Job: the upright swivel shaft of a front castor on a robot vacuum cleaner.

All heights are from the floor, on the swivel axis. At the bottom the stem joins a plastic fork with a 3.92 mm bore from 26.5 to 34 mm. The fork's top face, at 34 mm, takes the vertical load. Above it sit two flanged plastic bushes with 4.08 mm bores. The lower one runs from 35.25 to 41.25 mm and its flange underside takes the thrust. The upper one ends at 56.75 mm.

The castor must swivel freely and must not fall out when someone lifts the robot. The fork must not turn or slip on the stem.

Loads: 32 N upward if the robot is set down on its nose, or 26 N sideways at 8 mm height when it pushes against a door strip. It lives indoors, with damp floors now and then. We need 50,000 a year.

The sideways push decides the diameter. 26 N acts about 30 mm below the middle of the lower bush, so the moment is 790 N mm. A 4 mm shaft has 6.3 mm³ of section modulus and sees 125 MPa, which suits low-carbon steel.

Turned from 6.5 mm bar, the stem would lose about 60 % of the metal as chips. At this volume it is cold headed from wire instead. Heading cannot form the clip's groove or the knurl, so the groove is cut and the knurl rolled afterwards. Then the stem is zinc plated against damp.

The collar is 6.5 mm across and runs from 34 to 35.25 mm. It stands on the fork and carries the thrust into the lower bush's flange.

The foot is pressed 7.5 mm into the fork and is knurled there, so that it grips. A 0.3 mm chamfer starts it.

At 56.95 mm a groove, 3.2 mm in diameter and 0.65 wide, takes a standard retaining clip. That leaves 0.2 mm of play over the upper bush. The stem ends at 60 mm.

CAD program (build123d, mm):

```python
"""Castor stem. Its foot is knurled where it is pressed into the fork; the knurl is not drawn."""

from build123d import *

GAP = 0.2  # play between the upper bush and the clip
FORK_TOP = 34
WELL_TOP = 36
TUBE_TOP = 56
STEM_D = 4
STEM_BUSH = (5.5, 6, 9.5, 0.75)  # outside, length, and the flange's diameter and thickness
CUT = Mode.SUBTRACT


def turned(*profile):
    """A profile of (radius, z) revolved about z."""
    with BuildPart() as solid:
        with BuildSketch(Plane.XZ):
            Polygon(*profile, align=None)
        revolve(axis=Axis.Z)
    return solid.part.solid()


STEM = (FORK_TOP - 7.5, 6.5, TUBE_TOP + STEM_BUSH[3] + GAP, TUBE_TOP + 4)  # foot, collar diameter, groove, top
STEM_SHOULDER = WELL_TOP - STEM_BUSH[3]
CLIP_GROOVE = (3.2, 0.65)  # for a DIN 6799 3.2 clip

foot, collar, groove, top = STEM
r = STEM_D / 2
with BuildPart() as stem:
    with BuildSketch(Plane.XZ):
        Polygon((0, foot), (r - 0.3, foot), (r, foot + 0.3), (r, FORK_TOP), (collar / 2, FORK_TOP), (collar / 2, STEM_SHOULDER), (r, STEM_SHOULDER),
                (r, top - 0.3), (r - 0.3, top), (0, top), align=None)
    revolve(axis=Axis.Z)
    d, width = CLIP_GROOVE
    add(turned((d / 2, groove), (r + 1, groove), (r + 1, groove + width), (d / 2, groove + width)), mode=CUT)

result = stem.part
```
